This gear passes the drive from a 16-tooth gear to the 31-tooth output wheel of a small car's gearbox, both of module 0.5 and both on an axis 11.25 mm from its own. It turns freely on a fixed 2 mm steel pin, at 1/1.75 of the first gear's speed and 2.38 times the second's. Measured from the housing's seam, the 16-tooth gear is toothed from 0.7 to 5.3 mm and the output wheel, 8.55 mm in tip radius, from 5.4 to 7.5 mm. A crown gear on the same pin ends at 3.1 mm, the motor's pinion reaches up to 2.9 mm, and the housing's floor lies at 7.9 mm. It carries at most 28.3 N mm, when the motor stalls, and turns at up to 240 rpm, in grease; the car line uses 100,000 a year.

16 x 1.75 gives a 28-tooth wheel and 31 / 2.38 a 13-tooth pinion. Their centre distance without shift would be 11.0 mm, so both get positive profile shift to run at 11.25 mm.

The pinion is the loaded end. With all the load at a tooth's tip, the force crosses the tooth's middle 3.82 mm from the axis: 28.3 / 3.82 = 7.4 N, 1.25 mm above a root 0.70 mm thick. On 2.1 mm of mesh that is 6 x 7.4 x 1.25 / (2.1 x 0.70²) = 54 MPa. Acetal yields at 60 to 70 MPa, so the teeth hold at stall, but with little to spare. Moulding makes both toothed rings in one shot.

The large wheel starts at 3.2 mm, which keeps it 0.3 mm above the motor's pinion, and is 1.8 mm thick, so it ends 0.4 mm short of the output wheel that overlaps it. The pinion's teeth stop at 7.6 mm. A plain 4 mm hub goes on to 7.8 mm, so a small smooth ring meets the floor and not the tooth ends. The 2.1 mm bore gives 0.1 mm of play on the pin.

CAD program (build123d, mm):

```python
"""Third gear."""

import math
from build123d import *

LOW = (Align.CENTER, Align.CENTER, Align.MIN)
DRAFT = 1
BOX_HALF = 9.3
BOX_FLOOR = 1.4
BOX_ROOM = BOX_HALF - BOX_FLOOR
MODULE = 0.5
PRESSURE_ANGLE = 20
BACKLASH = 0.1
THIRD_WHEEL, THIRD_PINION = (28, 0.6, 1.1, 1.5), (13, 0.15, 1.1, 1.5)
PIN_D = 2
PIN_PLAY = 0.1
END_PLAY = 0.1
LEAD_IN = 0.3
THIRD_BACK, THIRD_W, THIRD_HUB_D = 3.2, 1.8, 4
OUTPUT_BACK = 5.4
OUTPUT_W = 2.1


def polar(radius, angle):
    return radius * math.cos(math.radians(angle)), radius * math.sin(math.radians(angle))


def lean(height, draft=DRAFT):
    return height * math.tan(math.radians(draft))


def bore(diameter, start, end, draft=0.0):
    """A hole along z that opens at start, with a lead-in there; with draft it has its diameter half way down."""
    way, r, taper = math.copysign(1, end - start), diameter / 2, lean(abs(end - start) / 2, draft)
    with BuildPart() as hole:
        with BuildSketch(Plane.XZ):
            Polygon((0, start), (r + taper + LEAD_IN, start), (r + taper, start + way * LEAD_IN), (r - taper, end), (0, end), align=None)
        revolve(axis=Axis.Z)
    return hole.part


def tip_radius(gear):
    return MODULE * (gear[0] / 2 + gear[1] + gear[2])


def root_radius(gear):
    return MODULE * (gear[0] / 2 + gear[1] - gear[3])


def base_radius(gear):
    return MODULE * gear[0] / 2 * math.cos(math.radians(PRESSURE_ANGLE))


def half_tooth(gear, radius):
    """Half the angle that an involute tooth covers at this radius, in degrees."""
    teeth, shift = gear[:2]
    involute, pressure = lambda a: math.tan(a) - a, math.radians(PRESSURE_ANGLE)
    thickness = MODULE * (math.pi / 2 + 2 * shift * math.tan(pressure)) - BACKLASH / 2
    return math.degrees(thickness / (MODULE * teeth) + involute(pressure) - involute(math.acos(min(base_radius(gear) / radius, 1))))


def spur(gear, phase=0.0):
    """The outline of a spur gear. Phase 0 puts a tooth on +x, 0.5 a gap."""
    step, root, tip = 360 / gear[0], root_radius(gear), tip_radius(gear)
    foot = max(base_radius(gear), root)
    radii = (foot, foot + 0.4 * (tip - foot), tip)
    with BuildSketch() as outline:
        with BuildLine():
            for k in range(gear[0]):
                at = (k + phase) * step
                flank = lambda r, way: polar(r, at + way * half_tooth(gear, r))
                for way in (-1, 1):
                    ThreePointArc(*[flank(r, way) for r in radii])
                    if foot > root:
                        Line(flank(root, way), flank(foot, way))
                Line(flank(tip, -1), flank(tip, 1))
                Line(flank(root, 1), polar(root, at + step - half_tooth(gear, root)))
        make_face()
    return outline.sketch


large, small = spur(THIRD_WHEEL, 0.5), spur(THIRD_PINION, 0.5)
teeth_top, top = OUTPUT_BACK + OUTPUT_W + END_PLAY, BOX_ROOM - END_PLAY
seat = bore(PIN_D + PIN_PLAY, THIRD_BACK, top)
with BuildPart() as gear:
    extrude(Pos(0, 0, THIRD_BACK) * large, amount=THIRD_W, dir=(0, 0, 1))
    extrude(Pos(0, 0, THIRD_BACK + THIRD_W) * small, amount=teeth_top - THIRD_BACK - THIRD_W, dir=(0, 0, 1))
    with Locations((0, 0, teeth_top)):
        Cylinder(THIRD_HUB_D / 2, top - teeth_top, align=LOW)
    add(seat, mode=Mode.SUBTRACT)

result = gear.part
```
